A small wooden box has a base that is screwed on, so that the mechanism inside can be repaired. One of these pieces sits in each corner, stiffens the glued joint of two walls and takes a base screw.
- The walls are 4 mm thick and meet at 90 degrees; inside, the box is 60 mm high from base to lid.
- The screw is M2.5 x 8, countersunk flush in the 4 mm base. Its axis is 6 mm from both walls.
- It turns in a brass insert, 3.5 mm across and 6 long, level with the base's inner face.
- Other parts pass 13 mm from each wall, so stay inside that.
- The base is opened several times in the product's life and carries the whole box, 350 g, when someone lifts it by the base.
- Needed: 1,600 a year.

At 1,600 a year this should be a length of strip with one hole. I saw it from planed walnut, 12 x 12 mm, which stays inside the 13 mm allowed and puts the screw's axis at the middle of the block. Around the hole that leaves (12 − 3.6)/2 = 4.2 mm of wood.

Length costs almost nothing and adds glue area, so the block runs 58 of the 60 mm. It sits flush with the walls' lower edge, where the base seats, and the 2 mm left at the top means it can't hold the lid off.

A wood screw driven again and again into end grain would soon strip, hence the insert. Its hole is 3.6 mm across and 6.5 deep, which leaves a film for epoxy round the insert and some room beyond it.

The model, in FreeCAD:

```python
"""Corner block."""

import FreeCAD as App
import Part
from FreeCAD import Vector

CORNER, CORNER_L = 12, 58  # square glue blocks, set flush with the walls' lower edge
INSERT_HOLE = 3.6
INSERT_HOLE_DEPTH = 6.5


def drilled(d, depth):
    """The room that a twist drill leaves, from z = 0 downward."""
    down = Vector(0, 0, -1)
    hole = Part.makeCylinder(d / 2, depth, Vector(0, 0, 0), down)
    tip = Part.makeCone(d / 2, 0, 0.3 * d, Vector(0, 0, -depth), down)
    return hole.fuse(tip)


block = Part.makeBox(CORNER, CORNER, CORNER_L, Vector(-CORNER / 2, -CORNER / 2, 0))
hole = drilled(INSERT_HOLE, INSERT_HOLE_DEPTH).rotated(Vector(0, 0, 0), Vector(1, 0, 0), 180)
block = block.cut(hole)

result = block
Part.show(result)
```
